- Task: a foot pedal that lowers a vacuum nozzle's brush for hard floors and keeps it down.
- Datum: the pedal's shaft axis; y runs across the nozzle.
- Bearings: 4.7 mm bore, 2 mm wide, at y = −100, −43 and 43.
- Opening for the tread: y = −94.6 to −54.4, from about 31 mm ahead of the axis to 35 mm behind.
- Brush carrier: hinged 36 mm behind the axis, with springs near y = ±50. With the brush down, its top is 20.9 mm below the axis. The brush, 84 mm from the hinge, must rise 5 mm or more.
- Force on the carrier at each side: up to 40 N; friction about 0.2.
- Stops under the tread's ends, at y = −93 and −56, take a 250 N tread.
- 100,000 pieces a year.

The tread is at one side, but both ends of the brush must go down together. So tread, shaft and two cams are one moulding, in PA6-GF30 for stiffness.

Each cam's rounded nose is centred 18.7 mm from the axis and ends 5° past centre, so the springs hold the pedal down. Rocking back by 39° lifts the brush 5.7 mm.

The far cam must not lag by those 5°. Rubbing gives it 0.2 × 40 × 20.9 = 167 N mm. With a shear modulus near 1.5 GPa, a round 4.4 mm shaft 103 mm long would twist by about 18°, and the cam would stall before centre. I therefore make the shaft a flat blade, 16 × 4.4 mm, and keep it round only at the bearings. That is about six times as stiff and twists by about 3°.

The tread is a 2 mm shell, open below. Its skirt lands on the stops, so a heavy foot doesn't load the shaft.

The part in CadQuery (millimetres):

```python
"""Rocker pedal. About its shaft, with the cams just past centre."""

import cadquery as cq
from math import cos, radians, sin, tan

THIN = 2
DRAFT = 0.6
ROCKER_Y = (-94, -55)
CAM_L = 18.7
CAM_R = 2.3
CAM_Y = 48
PAST_CENTRE = 5
SHAFT_SEATS = (-100, -43, 43)
SHAFT_D, JOURNAL_L, BLADE_X, BLADE_W = 4.4, 3.6, 2.5, 16


def slope(angle):
    return tan(radians(angle))


def bar(x0, x1, y0, y1, z0, z1, draft=DRAFT):
    """A rectangle at z0 drawn to z1, narrowing by the draft."""
    less = abs(z1 - z0) * slope(draft)
    return (
        cq.Workplane("XY", origin=((x0 + x1) / 2, (y0 + y1) / 2, z0))
        .rect(x1 - x0, y1 - y0)
        .workplane(offset=z1 - z0)
        .rect(x1 - x0 - 2 * less, y1 - y0 - 2 * less)
        .loft(ruled=True)
    )


def across(profile, y0, y1):
    """A side view of (x, z) drawn from y0 to y1."""
    return cq.Workplane("XZ", origin=(0, y0, 0)).polyline(profile).close().extrude(y0 - y1)


def rod(d, x, z, y0, y1):
    """A post along y."""
    return cq.Workplane("XZ", origin=(x, y0, z)).circle(d / 2).extrude(y0 - y1)


def rocker_body(inset):
    i, (y0, y1) = inset, ROCKER_Y
    side = [(i - 29, 0), (21 - i, 0), (20.7 - i, 12), (20.6 - i, 22 - i * 1.9), (0, 7.5 - i), (i - 28.8, 5.6 - i)]
    return across(side, y0, y1).intersect(bar(-40, 40, y0 + i, y1 - i, 0, 30, 1))


y0, y1 = ROCKER_Y
tip = (CAM_L * sin(radians(PAST_CENTRE)), -CAM_L * cos(radians(PAST_CENTRE)))
start, end = y1 - 1.5, CAM_Y + 3

# the shaft is a flat blade between its journals, so that the far cam keeps step with the pedal
blade = (
    cq.Workplane("XZ", origin=(BLADE_X, start, 0))
    .slot2D(BLADE_W, SHAFT_D)
    .extrude(start - end)
)
for y in SHAFT_SEATS[1:]:
    for z in (-SHAFT_D, SHAFT_D):
        blade = blade.cut(bar(-BLADE_W, BLADE_W, y - JOURNAL_L / 2, y + JOURNAL_L / 2, 0, z, -DRAFT))

result = (
    rocker_body(0)
    .union(rod(SHAFT_D, 0, 0, SHAFT_SEATS[0] - 3, y0 + 1.5))
    .union(rod(SHAFT_D, 0, 0, start, end))
    .union(blade)
    .cut(rocker_body(THIN))
)
for y in (-CAM_Y, CAM_Y):
    cam = across(
        [(-2.2, 0), (tip[0] - CAM_R, tip[1]), (tip[0] + CAM_R, tip[1]), (4.4, 0)], y - 3, y + 3
    ).union(rod(2 * CAM_R, *tip, y - 3, y + 3))
    result = result.union(cam.intersect(bar(-9, 9, y - 1.8, y + 1.8, 0, -25)))
```
